Three planets drive this part, the output of a gearbox built 3,000 times a year, and it turns a pinion on its front face with 200 N m in an emergency stop, 3,300 N sideways or 1,700 N endways. From the tail, two bearings of 60 mm bore, 10 wide, start at -1 and 28.5 mm, the front one stopped from ahead; 14 x 35 mm pins at 21 mm radius start at 0.3; the 34.1 mm planets with their 24 mm washers need 9.1 to 28.3; a 22 x 7 mm bearing for the 10.5 mm sun starts at 29, and a 70 mm seal at 39. A plate closes the tail with six M4 screws on 50 mm, 30 degrees off the pins, and the front, at 53.5, needs a 63 h7 rim, a 31.5 H7 recess 6 deep, eight M6 threads on 50 mm and a 6 H7 dowel hole between two, in line with a planet.

Flange and planet cage are one piece, so the torque crosses no joint and each pin is held at both ends. The blank is forged 42CrMo4, tempered and turned. The seal track is hardened, and journals and pin holes are ground.

Three windows, 39 x 19.2 mm, are milled into a 59 mm cage. Their 4.5 mm corners leave a 30 mm flat for the 24 mm washers. Between the windows stand three posts, 7 mm deep at their middle.

The pin holes run through the rear wall and on into the flange, bored in one set-up so that the planets stay parallel. They are 0.015 mm smaller than the pins.

Cones lead from the 60 mm journals down to the cage and guide the planets into their windows. A 70 mm shoulder stops the front bearing and is also the seal's track.

The recess is 6.5 mm deep. In its floor an M8 port opens towards the gears for a leak test.

The model, in CadQuery:

```python
"""Carrier. Output flange and planet cage in one piece; the dowel hole and the first planet lie on +x. Origin: tail face."""

import math
import cadquery as cq

LENGTH = 110
FIT_PLAY = 0.015  # the middle of h7 and H7
EDGE = 0.5  # usual chamfer
BREAK = 0.3  # small chamfer
LEAD_IN = (1.0, 0.4)  # along and across the axis, where a seal or a pressed piece enters
RELIEF_W, RELIEF_DEEP = 2, 0.3  # run-out for the grinding wheel
OUT_D, OUT_H = 63 - FIT_PLAY, 6  # h7 pilot
OUT_EDGE = 0.8
RECESS_D, RECESS_DEEP = 31.5 + FIT_PLAY, 6.5  # H7
RECESS_RELIEF_W = 1.5
SPOT_D, SPOT_DEEP = 16.5, 0.5
OUT_PCD, OUT_HOLES, OUT_M = 50, 8, 6
OUT_THREAD_L = 10
DOWEL_D, DOWEL_EDGE = 6, 0.1  # H7
DOWEL_DEEP = 7
TRACK_D = 70
FILL_M = 8
PLANETS = 3
ORBIT_R = 21
MAIN_BEARING = (60, 78, 10)
TIP_BEARING = (7, 22, 7)
TIP_SHOULDER_D = 19
BEARING_GRIP = 0.01  # k5 journals and M6 seats
MAIN_JOURNAL_D = MAIN_BEARING[0] + BEARING_GRIP
TIP_SEAT_D = TIP_BEARING[1] - BEARING_GRIP
CAGE_D, CAGE_BORE = 59, 22.5
WINDOW_W, WINDOW_R = 39, 4.5
NEEDLE_CAGE = (14, 20, 17)
PIN_GRIP = 0.015
PIN_L = 35
PIN_SEATED = 7
PLANET_W = 17.8
WASHER_T = 0.6
END_PLAY = 0.2
PLATE_SPIGOT_L = 1
PLATE_PCD = 50
PLATE_SCREWS = 6
PLATE_M = 4
PIN_D = NEEDLE_CAGE[0]
PIN_HOLE_D = PIN_D - PIN_GRIP
WINDOW_H = PLANET_W + 2 * WASHER_T + END_PLAY
PITCH = {3: 0.5, 4: 0.7, 5: 0.8, 6: 1.0}
DRILL_POINT = 140
Z_TRACK = LENGTH - OUT_H
Z_RECESS = LENGTH - RECESS_DEEP
Z_FILL = Z_RECESS - SPOT_DEEP
Z_FRONT_BEARING = 85
Z_CARRIER_SHOULDER = Z_FRONT_BEARING + MAIN_BEARING[2]
Z_REAR_BEARING = 55.5
Z_TAIL = Z_REAR_BEARING + PLATE_SPIGOT_L
Z_MESH = 75.2
Z_WINDOW, Z_WINDOW_TOP = Z_MESH - WINDOW_H / 2, Z_MESH + WINDOW_H / 2
Z_PIN = Z_WINDOW_TOP + PIN_SEATED - PIN_L
Z_TIP_BEARING = 85.5
Z_SUN_TIP = Z_TIP_BEARING + TIP_BEARING[2]
Z_TIP_ROOM = 93.5


def chamfered(rows):
    """Corners (diameter, level[, chamfer]) as plain (diameter, level); a pair of chamfer lengths lies before and after its corner."""
    points = []
    for k, (d, z, *cut) in enumerate(rows):
        if not cut:
            points.append((d, z))
            continue
        lengths = cut[0] if isinstance(cut[0], tuple) else cut * 2
        for (d2, z2, *_), length in zip((rows[k - 1], rows[(k + 1) % len(rows)]), lengths):
            share = length / math.hypot((d2 - d) / 2, z2 - z)
            points.append((d + (d2 - d) * share, z + (z2 - z) * share))
    return points


def half_section(rows, base=0):
    """The sketch of a turned piece, whose own origin lies at the level base."""
    return cq.Workplane("XZ").polyline([(d / 2, z - base) for d, z in chamfered(rows)]).close()


def groove(d, floor_d, z_from, z_to):
    """The four corners of a groove in the diameter d."""
    return [(d, z_from), (floor_d, z_from), (floor_d, z_to), (d, z_to)]


def point_l(d):
    """The length of a drill's point."""
    return d / 2 / math.tan(math.radians(DRILL_POINT / 2))


def drilled_l(m, thread_l):
    """The depth of a blind thread's core hole."""
    return thread_l + 3 * PITCH[m]


def tapped_hole(m, thread_l):
    """A blind thread below z = 0, with its chamfer, core hole and drill point."""
    core, deep = m - PITCH[m], drilled_l(m, thread_l)
    return half_section([(0, 0), (m + PITCH[m], 0), (m, -PITCH[m] / 2), (m, -thread_l), (core, -thread_l),
                         (core, -deep), (0, -deep - point_l(core))]).revolve(360, (0, 0, 0), (0, 1, 0))


journal = MAIN_JOURNAL_D
# the cones from the journals down to the cage lead the planets into their windows
carrier = half_section([
    (journal, Z_TAIL, EDGE), (journal, Z_WINDOW - EDGE), (CAGE_D, Z_WINDOW), (CAGE_D, Z_WINDOW_TOP), (journal, Z_WINDOW_TOP + OUT_EDGE),
    *groove(journal, MAIN_BEARING[0] - 2 * RELIEF_DEEP, Z_CARRIER_SHOULDER - RELIEF_W, Z_CARRIER_SHOULDER)[:3],
    (TRACK_D, Z_CARRIER_SHOULDER, EDGE), (TRACK_D, Z_TRACK, LEAD_IN), (OUT_D, Z_TRACK, BREAK), (OUT_D, LENGTH, OUT_EDGE),
    (RECESS_D, LENGTH, EDGE), *groove(RECESS_D, RECESS_D + 2 * RELIEF_DEEP, Z_RECESS + RECESS_RELIEF_W, Z_RECESS)[:3],
    (SPOT_D, Z_RECESS), (SPOT_D - 2 * SPOT_DEEP, Z_FILL), (FILL_M, Z_FILL, BREAK), (FILL_M, Z_TIP_ROOM),
    (TIP_SHOULDER_D, Z_TIP_ROOM), (TIP_SHOULDER_D, Z_SUN_TIP), (TIP_SEAT_D, Z_SUN_TIP), (TIP_SEAT_D, Z_TIP_BEARING),
    (CAGE_BORE, Z_WINDOW_TOP), (CAGE_BORE, Z_TAIL, EDGE)], Z_TAIL).revolve(360, (0, 0, 0), (0, 1, 0))

# planet windows
window = (
    cq.Workplane("YZ", origin=(0, 0, Z_MESH - Z_TAIL))
    .rect(WINDOW_W, WINDOW_H)
    .extrude(CAGE_D)
    .edges("|X")
    .fillet(WINDOW_R)
)
for k in range(PLANETS):
    carrier = carrier.cut(window.rotate((0, 0, 0), (0, 0, 1), k * 360 / PLANETS))

tail_face = cq.Workplane(cq.Plane(origin=(0, 0, 0), xDir=(1, 0, 0), normal=(0, 0, -1)))
output_face = cq.Workplane("XY", origin=(0, 0, LENGTH - Z_TAIL))

# pin holes, in line through the rear wall and into the flange
carrier = (
    carrier.copyWorkplane(tail_face)
    .polarArray(ORBIT_R, 0, 360, PLANETS)
    .cskHole(PIN_HOLE_D, PIN_HOLE_D + 2 * BREAK, 90, Z_PIN + PIN_L - Z_TAIL)
)
# threads for the preload plate, through the rear wall
carrier = (
    carrier.copyWorkplane(tail_face)
    .polarArray(PLATE_PCD / 2, 180 / PLATE_SCREWS, 360, PLATE_SCREWS)
    .cskHole(PLATE_M, PLATE_M + PITCH[PLATE_M], 90, Z_MESH - Z_TAIL)
)
# output threads and dowel hole
thread = tapped_hole(OUT_M, OUT_THREAD_L).val()
carrier = carrier.cut(
    output_face.polarArray(OUT_PCD / 2, 180 / OUT_HOLES, 360, OUT_HOLES)
    .eachpoint(lambda loc: thread.moved(loc), True)
)
carrier = (
    carrier.copyWorkplane(output_face)
    .pushPoints([(OUT_PCD / 2, 0)])
    .cskHole(DOWEL_D, DOWEL_D + 2 * DOWEL_EDGE, 90, DOWEL_DEEP)
)

result = carrier
```
